- Covers the live terminals of two 12 V batteries in series, so that a dropped spanner or a wet hand can't bridge them.
- Datum: the middle of the pair, on the batteries' top face. The pair measures 77 mm fore and aft and 362 mm across.
- Two M6 rods stand at ±187.5 mm across. Each has an 18 mm washer as a seat, 15 mm up, and thread to 31 mm up.
- The terminals lie 24 mm ahead of the rods' line. Lugs and bolts reach 12 mm up.
- Two 9 mm leads leave sideways, one at each end.
- A steel wall stands 42 mm behind the rods' line.
- Must come off with one spanner. Splashes, vibration, sun through an open bay.
- 500 a year.

A metal lid 3 mm above bare terminals would itself become the short circuit if it were bent or came loose. So the cover is 2 mm ABS, black and UV-stabilised, since plain ABS turns brittle in the sun.

It rests on the two washers and spans 396 mm across, past both rods, which pass through 6.6 mm holes. Nuts on top hold it. The rear edge stops 5 mm short of the steel wall.

The terminals sit near the front, where tools come in. There the sheet turns down and ends 9 mm below the batteries' top face, 3.5 mm ahead of them. The ends stay open for the leads.

With a single bend, the part can be routed flat and its front edge bent hot over a simple form, with a 4 mm inner radius. A laser would melt the edges of ABS and give off toxic fumes. An injection mould would not pay back at 500 a year.

CAD program (FreeCAD, mm):

```python
"""Battery cover. Of plastic, so that nothing can short the posts under it.
x runs to the rear and z up; z = 0 is the cover's underside. The brief's datum lies at x = 295, y = 0, z = -15."""

import math
import FreeCAD as App
import Part
from FreeCAD import Vector

SIDES = (-1, 1)
CLEAR = {3: 3.4, 4: 4.5, 5: 5.5, 6: 6.6, 8: 9, 10: 11, 12: 13}  # clearance holes
WALL_X = 337
BATTERY = (77, 181, 167)
TRAY_X = (253, WALL_X)
TRAY_Y = 202
BATTERY_X = sum(TRAY_X) / 2
BATTERY_ROD_Y = BATTERY[1] + 6.5
LID_T = 2

half_width = TRAY_Y - 4
rear = WALL_X - 5
front = TRAY_X[0] - LID_T
bottom = -24
inner_r = 2 * LID_T
outer_r = inner_r + LID_T
bend_x = TRAY_X[0] + inner_r
bend_z = -inner_r


def point(x, z):
    return Vector(x, -half_width, z)


def bend(r):
    """A quarter circle about the bend's centre, from the lid to the front."""
    d = r * math.sqrt(0.5)
    return Part.Arc(point(bend_x, bend_z + r), point(bend_x - d, bend_z + d), point(bend_x - r, bend_z)).toShape()


section = Part.Wire([
    Part.makeLine(point(rear, LID_T), point(bend_x, LID_T)),
    bend(outer_r),
    Part.makeLine(point(front, bend_z), point(front, bottom)),
    Part.makeLine(point(front, bottom), point(TRAY_X[0], bottom)),
    Part.makeLine(point(TRAY_X[0], bottom), point(TRAY_X[0], bend_z)),
    bend(inner_r),
    Part.makeLine(point(bend_x, 0), point(rear, 0)),
    Part.makeLine(point(rear, 0), point(rear, LID_T)),
])
cover = Part.Face(section).extrude(Vector(0, 2 * half_width, 0))

for s in SIDES:
    cover = cover.cut(Part.makeCylinder(CLEAR[6] / 2, LID_T + 2, Vector(BATTERY_X, s * BATTERY_ROD_Y, -1)))

result = cover
Part.show(result)
```
